Eight soft tubes of 0.8 mm bore and 1.6 mm outside each carry reagent from a manifold to a valve, and each needs a spigot to sit on. The spigots pass through 1.3 mm holes in a 2.5 mm thick PEEK cap, 2.45 mm apart on a circle, out of a chamber only 0.8 mm deep. They see up to 1 bar, 32 µL/s, water, detergent and 70% ethanol, and no glue may touch the liquid. That makes 2,400 a year.

At this size the wall decides the material. The tip is 0.68 mm across with a 0.4 mm bore, which leaves 0.14 mm, so I turn the spigot from stainless steel 316.

The shank is 1.38 mm for a 1.3 mm hole and seals by its press fit. That is a heavy squeeze for PEEK, so every cap needs a leak test. A head of 1.8 × 0.3 mm stays in the chamber. Pressure and any pull on the tube draw it against the cap, and neighbouring heads keep 0.65 mm apart.

Outside, a 0.84 mm neck ends in a 1.04 mm crest, which stretches the tube by 30% and holds it. The tip tapers so that the tube starts easily.

The bore is 0.7 mm through the shank and 0.4 mm only in the last 3.8 mm. At 32 µL/s that costs about 0.2 kPa.

The model, in build123d:

```python
"""Branch barb. Pressed through the cap from the chamber, up to its head."""

from build123d import *

Z = Vector(0, 0, 1)
CUT = Mode.SUBTRACT
MANIFOLD_CAP = 2.5
BRANCH_BORE = 0.8
BARB_NECK = 2
BARB_L = 3.5


def outline(points):
    """A face through (x, y) or (x, y, corner radius)."""
    with BuildSketch() as sketch:
        Polygon(*[p[:2] for p in points], align=None)
        for x, y, radius in (p for p in points if len(p) == 3 and p[2]):
            fillet(sketch.vertices().sort_by_distance((x, y, 0))[0], radius)
    return sketch.sketch


def rods(places, way, d, length, mode=Mode.ADD):
    add([Solid.make_cylinder(d / 2, length, Plane(origin=p, z_dir=way)) for p in places], mode=mode)


def holes(places, way, d, depth):
    rods(places, way, d, depth, CUT)


def turned(points, mode=Mode.ADD):
    """A profile of (radius, z) revolved about z."""
    add(revolve((Plane.XZ * outline(points)).face(), Axis.Z, mode=Mode.PRIVATE), mode=mode)


def barb(bore, z=0, way=1):
    """The profile of a spigot that stands on z, for a hose of this bore: neck, crest and lead-in."""
    return [(share * bore / 2, z + way * along) for share, along in ((1.3, 0), (1.05, 0), (1.05, BARB_NECK), (1.3, BARB_NECK), (0.85, BARB_L))]


with BuildPart() as part:
    turned([(0, -0.3), (0.9, -0.3), (0.9, 0), (0.69, 0), (0.69, MANIFOLD_CAP - 0.4), *barb(BRANCH_BORE, MANIFOLD_CAP), (0, MANIFOLD_CAP + BARB_L)])
    holes([(0, 0, -0.3)], Z, 0.7, MANIFOLD_CAP)
    holes([(0, 0)], Z, 0.4, MANIFOLD_CAP + BARB_L)

result = part.part
```
